Design the ring between a wafer pod's dome and its latched door. Sizes are in mm from the pod's centre on the port plate.
- Port: guides take 228 x 210; static drains to the plate.
- Dome: flange underside at z 31, skirt 226.8 x 208.8 inside and down to z 27, clamped at (±107, ±98) by M4 screws that reach down to z 23. A seal 5.5 wide, 2.1 high, on a 209.5 x 198 line, is squeezed by 0.5.
- Door: 204 x 196, top at z 19.3, where its gasket meets the ring on a 190.4 x 184.4 line. A cassette 178 wide in y passes through.
- Latch: 10 wide fingers at y ±40 and ±56 reach x ±107 below z 9.8. They press down 37.5 N on each of four separate ledges, 36 x 10 x 6.5, from x ±102.6 at y ±48.
- Reversed door: block its pins, 5 high, at (95.3, ±91.8).
- Wafer retainer: its 2.5 thick foot stands against the dome at x 100.5, y ±50.
- Drying at 60 °C; 5,000 a year.

The ledges decide the mould. In one piece with the ring, their sills would be undercuts and need slides. Instead the ring has pockets open only downward and toward the door, and the ledges are welded in from below by ultrasound. Each hangs on three ribs, at 37.5 / (3 x 1.1 x 9) = 1.3 MPa on average; the weld is to be tested.

So a plain open-and-shut mould makes the ring, in polycarbonate that drains static and stands the drying.

The mouth is 188 x 182 mm, 2 mm clear of the cassette on each side. A lip round it hangs down to z 19.3 to meet the gasket. The mould parts higher up, under the dome's skirt, so no flash lies on the sealing edge. The dome's seal lies in a groove 1.6 mm deep, and the bosses for threaded inserts stand outside it, where their holes can't leak.

Webs across two corners reach down to z 20.3, in the way of a reversed door's pins. Two lugs keep the retainer's foot at the wall.

CAD program (CadQuery, mm):

```python
"""Base frame."""

from math import radians, sqrt, tan
import cadquery as cq

DRAFT = 1
RIB_DRAFT = 0.5
PLAY, RUN = 0.2, 0.3  # clearances
WALL = 3
DOME_X, DOME_Y, DOME_BEVEL = 207, 195.5, 18
BEVEL_R = 4
RECESS_DRAFT = 5
FLANGE_X, FLANGE_Y, FLANGE_R = 230, 212, 8
DECK_Z, SKIRT_Z, SKIRT_T, SKIRT_GAP = 31, 27, 1.6, 0.4
CORNERS = [(sx * (FLANGE_X / 2 - FLANGE_R), sy * (FLANGE_Y / 2 - FLANGE_R)) for sx in (1, -1) for sy in (1, -1)]
FRAME_X, FRAME_Y, FRAME_R, FRAME_T = 228, 210, 7, 2.2
BAY_W, BAY_Z, RIB_T = 169, 21, 1.5
MOUTH_X, MOUTH_Y, MOUTH_R, LIP_T = 188, 182, 12, 2.4  # passes a SEMI E1 cassette, taken as 178 wide
DECK_T, DOOR_GAP, LEDGE_T = 3.5, 0.4, 2.8
INSERT_D, INSERT_L, INSERT_BOSS_D = 5, 8, 11
HAUNCH = 2.8
SEAL_OUT, SEAL_W = 4, 5.5
SEAL_GROOVE = 1.6
DOOR_X = 204
DOOR_Y = 196
DOOR_R = 15
DOOR_H = 18.5
DOOR_Z = 0.8  # the latch draws the door up by this
SEAT_Z = DOOR_Z + DOOR_H
KEY_X = 95.3
KEY_Y = 91.8
KEY_D = 3
PLATE_T = 3
PLATE_Z = 6
ARM_Y = 48
FINGER_W = 10
FINGER_GAP = 6
WINDOW_W, WINDOW_Z = FINGER_W + 3, PLATE_Z + PLATE_T + 0.8
LEDGE_X = DOOR_X / 2 + DOOR_GAP + PLAY
LEDGE_L, LEDGE_W, LEDGE_H, LEDGE_FLOOR, LEDGE_WALL = 36, 10, 6.5, 2.5, 3.7
LEDGE_STEPS = ((LEDGE_W, LEDGE_FLOOR), (LEDGE_WALL, LEDGE_H))
LEDGE_RIB_Y = LEDGE_L / 2 - RIB_T
LADDER_T = 2.5
HOOK_Y, HOOK_L, HOOK_T, HOOK_GRIP = 50, 8, 2, 3


def level(z):
    return cq.Workplane("XY", origin=(0, 0, z))


def rounded(x, y, r, grow=0):
    """A rounded rectangle, grown all round."""
    return cq.Sketch().rect(x + 2 * grow, y + 2 * grow).vertices().fillet(r + grow).reset()


def octagon(grow, radius):
    """The dome's outline at its foot, grown all round."""
    return (
        cq.Sketch()
        .rect(DOME_X + 2 * grow, DOME_Y + 2 * grow)
        .vertices()
        .chamfer(DOME_BEVEL + grow * (2 - sqrt(2)))
        .reset()
        .vertices()
        .fillet(radius + grow)
        .reset()
    )


def seal_band(width, depth):
    """A band along the line on which the dome seals to the base frame, sunk into the deck."""
    middle = SEAL_OUT - SEAL_W / 2
    outer = level(DECK_Z).placeSketch(octagon(middle + width / 2, BEVEL_R)).extrude(-depth)
    inner = level(DECK_Z).placeSketch(octagon(middle - width / 2, BEVEL_R)).extrude(-depth)
    return outer.cut(inner)


def ledge_blank(room=0):
    """An angle that fills the foot of the base frame under one pair of latch windows, or with room its seat, open toward the door."""
    blank = cq.Workplane("XY")
    for width, height in LEDGE_STEPS:
        step = (
            cq.Workplane("XY")
            .center(LEDGE_X - room + (width + room) / 2, 0)
            .rect(width + room, LEDGE_L + room)
            .extrude(height, taper=DRAFT)
        )
        blank = blank.add(step) if not blank.objects else blank.union(step)
    return blank


under_deck = DECK_Z - DECK_T

# Outer wall, and the deck that enters the dome's skirt
frame = (
    level(SKIRT_Z - PLAY)
    .placeSketch(rounded(FRAME_X, FRAME_Y, FRAME_R))
    .extrude(PLAY - SKIRT_Z, taper=RIB_DRAFT)
)
frame = frame.union(
    level(SKIRT_Z - PLAY)
    .placeSketch(rounded(FLANGE_X, FLANGE_Y, FLANGE_R, -SKIRT_T - SKIRT_GAP))
    .extrude(DECK_Z - SKIRT_Z + PLAY, taper=DRAFT)
)
frame = frame.cut(
    level(0).placeSketch(rounded(FRAME_X, FRAME_Y, FRAME_R, -FRAME_T)).extrude(under_deck, taper=RIB_DRAFT)
)

# Haunches carry the wall's full thickness past the step, for the melt
x = FRAME_X / 2 - FRAME_T
haunch = (
    cq.Workplane("XZ")
    .polyline([(x, under_deck), (x - HAUNCH, under_deck), (x, under_deck - HAUNCH)])
    .close()
    .extrude(FRAME_Y / 2 - FRAME_R, both=True)
)
frame = frame.union(haunch).union(haunch.mirror("YZ"))

# Ribs to the inner wall close the front and rear bays and the latch pockets
frame = frame.union(
    level(under_deck)
    .pushPoints([(s * (BAY_W + RIB_T / 2) / 2, 0) for s in (1, -1)])
    .rect(FRAME_T, FRAME_Y - FRAME_T)
    .extrude(-under_deck, taper=RIB_DRAFT)
)
rib_ys = [s * ARM_Y + offset for s in (1, -1) for offset in (-LEDGE_RIB_Y, 0, LEDGE_RIB_Y)] + [0]
frame = frame.union(
    level(under_deck)
    .pushPoints([(0, y) for y in rib_ys])
    .rect(FRAME_X - FRAME_T, RIB_T)
    .extrude(-under_deck, taper=RIB_DRAFT)
)
bay_top = BAY_W / 2 - BAY_Z * tan(radians(DRAFT))
frame = frame.cut(
    cq.Workplane("XZ")
    .polyline([(-BAY_W / 2, 0), (BAY_W / 2, 0), (bay_top, BAY_Z), (-bay_top, BAY_Z)])
    .close()
    .extrude(FRAME_Y, both=True)
)

# Inner wall round the door
frame = frame.union(
    level(under_deck)
    .placeSketch(rounded(DOOR_X, DOOR_Y, DOOR_R, DOOR_GAP + LEDGE_T))
    .extrude(-under_deck, taper=RIB_DRAFT)
)
frame = frame.cut(
    level(0).placeSketch(rounded(DOOR_X, DOOR_Y, DOOR_R, DOOR_GAP + PLAY)).extrude(under_deck, taper=RIB_DRAFT)
)

# Lip round the cassette's way; its lower edge meets the door's gasket
frame = frame.union(
    level(under_deck)
    .placeSketch(rounded(MOUTH_X, MOUTH_Y, MOUTH_R, LIP_T))
    .extrude(SEAT_Z - under_deck, taper=RIB_DRAFT)
)
frame = frame.cut(
    level(DECK_Z).placeSketch(rounded(MOUTH_X, MOUTH_Y, MOUTH_R)).extrude(-DECK_Z, taper=-RIB_DRAFT)
)
frame = frame.cut(seal_band(SEAL_W + 2 * PLAY, SEAL_GROOVE))

# Insert bosses
frame = frame.union(
    level(under_deck).pushPoints(CORNERS).circle(INSERT_BOSS_D / 2).extrude(-INSERT_L, taper=DRAFT)
)
frame = frame.cut(level(DECK_Z).pushPoints(CORNERS).circle(INSERT_D / 2).extrude(-INSERT_L - 1))

# Blind latch pockets: windows in the inner wall only, and seats for the ledges
windows = [
    (sx * (LEDGE_X + LEDGE_T / 2), sy * ARM_Y + side * (FINGER_W + FINGER_GAP) / 2)
    for sx in (1, -1)
    for sy in (1, -1)
    for side in (1, -1)
]
frame = frame.cut(
    level(0).pushPoints(windows).rect(2 * LEDGE_T, WINDOW_W + PLAY).extrude(DOOR_Z + WINDOW_Z, taper=DRAFT)
)
seat = ledge_blank(RUN)
for s in (1, -1):
    placed = seat.translate((0, s * ARM_Y, 0))
    frame = frame.cut(placed).cut(placed.mirror("YZ"))

# Webs in the right corners bar the orientation pins of a reversed door
for s in (1, -1):
    frame = frame.union(
        cq.Workplane("XY", origin=(KEY_X, s * KEY_Y, under_deck))
        .transformed(rotate=(0, 0, s * 45))
        .rect(3 * KEY_D, RIB_T)
        .extrude(SEAT_Z + 1 - under_deck, taper=RIB_DRAFT)
    )

# Lugs that keep the retainer frame against the wall
hook_x = DOME_X / 2 - WALL - LADDER_T - PLAY - HOOK_T / 2
frame = frame.union(
    level(DECK_Z)
    .pushPoints([(hook_x, s * HOOK_Y) for s in (1, -1)])
    .rect(HOOK_T, HOOK_L)
    .extrude(HOOK_GRIP, taper=RECESS_DRAFT)
)

result = frame
```
